This piece joins a drone's removable arm to its hub; 90 are needed a year. Take the hub's centre and the lower plate's top face as datum. The upper plate's underside is 45 mm higher. The arm's axis rises outward at 6.5° and is 22 mm up at radius 240. Both plates have M3 clearance holes 15.5 mm either side of the arm, at radii 223 and 234 below and 223 and 231 above; the lower also has 3.1 mm locating holes at radius 228.5.

The arm is a carbon tube, 30 mm outside and 27 inside, ending 21 mm inward of the radius-240 point. Looking outward, it has a 3.3 mm hole on its left, 11 mm from that end, and one on its right at 5 mm. Tubes for the other spin direction are drilled differently and must not lock. A 10.5 mm plug passes through the tube. Thrust bends the arm up with 42 N m, a landing down with about 90 N m.

The landing governs: 90 N m across 45 mm is 2 kN at each plate, or 500 N on each of four M3 screws. The block fills the space between the plates, with its top and bottom milled 6.5° off the bore. Pockets 24 mm wide leave 8 mm side walls, where the threads and two dowel holes sit.

The tube slides 73 mm into a 30.1 mm bore and stops against a shoulder with a 22 mm way for the plug. Outside the hub the bore continues as a collar with a 1.2 mm wall. It is slit underneath and drawn shut by two M3 screws in a lug, so the carbon is gripped all round.

An M4 hole in each side, in line with the tube's own holes, takes a locking screw with a plain point. The unequal distances keep a tube of the other hand, or one upside down, from locking. At 90 a year 6061 is milled from bar, since no casting pattern would pay.

The model, in build123d:

```python
"""Anticlockwise root block.

The origin is the point of the arm's axis at radius 240, 22 mm above the lower plate; x runs outward along the arm, 6.5 degrees up from the plates, and y to the left.
HUB_Z, FLOOR_Z, ROOF_Z and ARM_Z are heights above the ground, where the lower plate's top face is at 310.
"""

import math
from functools import cache
from build123d import *

PITCH = {2: 0.4, 2.5: 0.45, 3: 0.5, 4: 0.7, 5: 0.8, 6: 1, 18: 1.5}
CLEAR = {2: 2.4, 2.5: 2.9, 3: 3.4, 4: 4.5, 5: 5.5}
DOWEL_D = 3
DOWEL_L = 8
PLATE = 2
HUB_Z, HUB_GAP = 308, 45
FLOOR_Z = HUB_Z + PLATE
ROOF_Z = FLOOR_Z + HUB_GAP
ARM_R, ARM_Z, DIHEDRAL = 240, 332, 6.5
ARM_D = 30
ARM_BORE = ARM_D + 0.1
ROOT_IN, ROOT_OUT, ROOT_W = -23, -3, 40
UPPER_SCREW_R, LOWER_SCREW_R, ROOT_SCREW_Y = (223, 231), (223, 234), 15.5
ROOT_STOP, ROOT_WAY, ROOT_POCKET_W, ROOT_FRONT = -21, 22, 24, 1.5  # the tube's seat, the cable way and the pockets
COLLAR_D, COLLAR_END, KEEL = 32.5, 52, 16.5
LUG_W, LUG_FROM, LUG_DROP, LUG_SCREW_S, LUG_SCREW_DROP = 12, 30, 25.5, (36, 46), 21
SLIT, SAW_D, SAW_DROP, SAW_STOP = 1.5, 50, 37, 25
BLEND = 6.5
ANTICLOCKWISE_LOCKS = (-10, -16)
LOW = (Align.CENTER, Align.CENTER, Align.MIN)
HIGH = (Align.CENTER, Align.CENTER, Align.MAX)
FLIP = Rot(180, 0, 0)


def polar(r, angle):
    return r * math.cos(math.radians(angle)), r * math.sin(math.radians(angle))


def inside_corners(sketch):
    """The hollow corners of a flat outline, where a cutter leaves its radius."""
    face, found = sketch.face(), []
    for corner in face.outer_wire().vertices():
        if sum(face.is_inside(Vector(corner) + Vector(*polar(0.2, angle))) for angle in range(7, 360, 15)) > 13:
            found.append(corner)
    return found


def rounded_off(sketch, r):
    """Pockets as a cutter of radius r leaves them."""
    with BuildSketch() as pockets:
        for face in sketch.faces():
            if face.area > 8 * r * r:
                add(offset(offset(face, -r, mode=Mode.PRIVATE), r, mode=Mode.PRIVATE))
    return pockets.sketch


@cache
def tapped(d, depth):
    """A blind tapped hole from z = 0 downward, with its run of tap drill."""
    with BuildPart() as hole:
        Cylinder(d / 2, depth, align=HIGH)
        Cylinder((d - PITCH[d]) / 2, depth + 3 * PITCH[d], align=HIGH)
    return hole.part


@cache
def dowel_hole():
    """Reamed from z = 0 downward, with its run of drill."""
    with BuildPart() as hole:
        Cylinder(DOWEL_D / 2, DOWEL_L - 1, align=HIGH)
        Cylinder(DOWEL_D / 2 - 0.1, DOWEL_L, align=HIGH)
    return hole.part


def rod(d, start, end):
    """A round bar or bore between two points."""
    way = Vector(end) - Vector(start)
    return Solid.make_cylinder(d / 2, way.length, Plane(origin=start, z_dir=way))


UPPER_SCREWS, LOWER_SCREWS, ROOT_DOWELS = [[(r, side * ROOT_SCREW_Y) for r in radii for side in (1, -1)] for radii in (UPPER_SCREW_R, LOWER_SCREW_R, [sum(LOWER_SCREW_R) / 2])]
HUB_IN_ARM = (Pos(ARM_R, 0, ARM_Z) * Rot(0, -DIHEDRAL, 0)).inverse()


def slit_cut(x_stop, x_end, y):
    """What the slitting saw takes, its centre running along x from x_end to x_stop, at height y."""
    with BuildSketch() as cut:
        with Locations(((x_stop + x_end) / 2, y)):
            SlotCenterToCenter(abs(x_end - x_stop), SAW_D)
    return cut.sketch


locks = ANTICLOCKWISE_LOCKS

with BuildSketch() as collar:  # across the arm
    Circle(COLLAR_D / 2)
    Rectangle(LUG_W, LUG_DROP, align=(Align.CENTER, Align.MAX))
    fillet(inside_corners(collar), BLEND)
with BuildSketch() as pockets:
    Rectangle(ROOT_POCKET_W, 2 * HUB_GAP)
    Circle(COLLAR_D / 2, mode=Mode.SUBTRACT)
with BuildPart() as block:
    with Locations((ROOT_IN, 0, 0)):
        Box(ROOT_OUT - ROOT_IN, ROOT_W, 2 * HUB_GAP, align=(Align.MIN, Align.CENTER, Align.CENTER))
    extrude(Plane.YZ.offset(ROOT_IN) * rounded_off(pockets.sketch, 3.2), amount=ROOT_OUT - ROOT_FRONT - ROOT_IN, dir=(1, 0, 0), mode=Mode.SUBTRACT)
    extrude(Plane.YZ.offset(ROOT_OUT) * collar.sketch, amount=COLLAR_END - ROOT_OUT, dir=(1, 0, 0))
    with BuildSketch(Plane.XZ):  # the lug is cut back to a keel
        with Locations(((ROOT_OUT + LUG_FROM) / 2, -KEEL)):
            RectangleRounded(LUG_FROM - ROOT_OUT, 30, BLEND, align=(Align.CENTER, Align.MAX))
    extrude(amount=ROOT_W, both=True, mode=Mode.SUBTRACT)
    with Locations(HUB_IN_ARM * Pos(ARM_R, 0, FLOOR_Z)):  # the faces that the plates lie on
        Box(200, 200, HUB_GAP, align=LOW, mode=Mode.INTERSECT)
    with BuildSketch(Plane.XY):
        Polygon((ROOT_IN, 0), (COLLAR_END, 0), (COLLAR_END, ARM_BORE / 2 + 0.5), (COLLAR_END - 0.5, ARM_BORE / 2), (ROOT_STOP, ARM_BORE / 2), (ROOT_STOP, ROOT_WAY / 2),
                (ROOT_IN, ROOT_WAY / 2), align=None)
    revolve(axis=Axis.X, mode=Mode.SUBTRACT)
    extrude(Plane.XZ * slit_cut(SAW_STOP, COLLAR_END + SAW_D, -SAW_DROP), amount=SLIT / 2, both=True, mode=Mode.SUBTRACT)
    for s in LUG_SCREW_S:
        for d, y0, y1 in ((3, -ROOT_W, 0), (CLEAR[3], 0, ROOT_W), (6, LUG_W / 2, ROOT_W)):
            add(rod(d, (s, y0, -LUG_SCREW_DROP), (s, y1, -LUG_SCREW_DROP)), mode=Mode.SUBTRACT)
    for s, side in zip(locks, (1, -1)):
        add(rod(4, (s, 0, 0), (s, side * ROOT_W, 0)), mode=Mode.SUBTRACT)
    for screws, z, way in ((UPPER_SCREWS, ROOF_Z, Pos()), (LOWER_SCREWS, FLOOR_Z, FLIP)):
        with Locations(*[HUB_IN_ARM * Pos(x, y, z) * way for x, y in screws]):
            add(tapped(3, 7), mode=Mode.SUBTRACT)
    with Locations(*[HUB_IN_ARM * Pos(x, y, FLOOR_Z) * FLIP for x, y in ROOT_DOWELS]):
        add(dowel_hole(), mode=Mode.SUBTRACT)

result = block.part
```
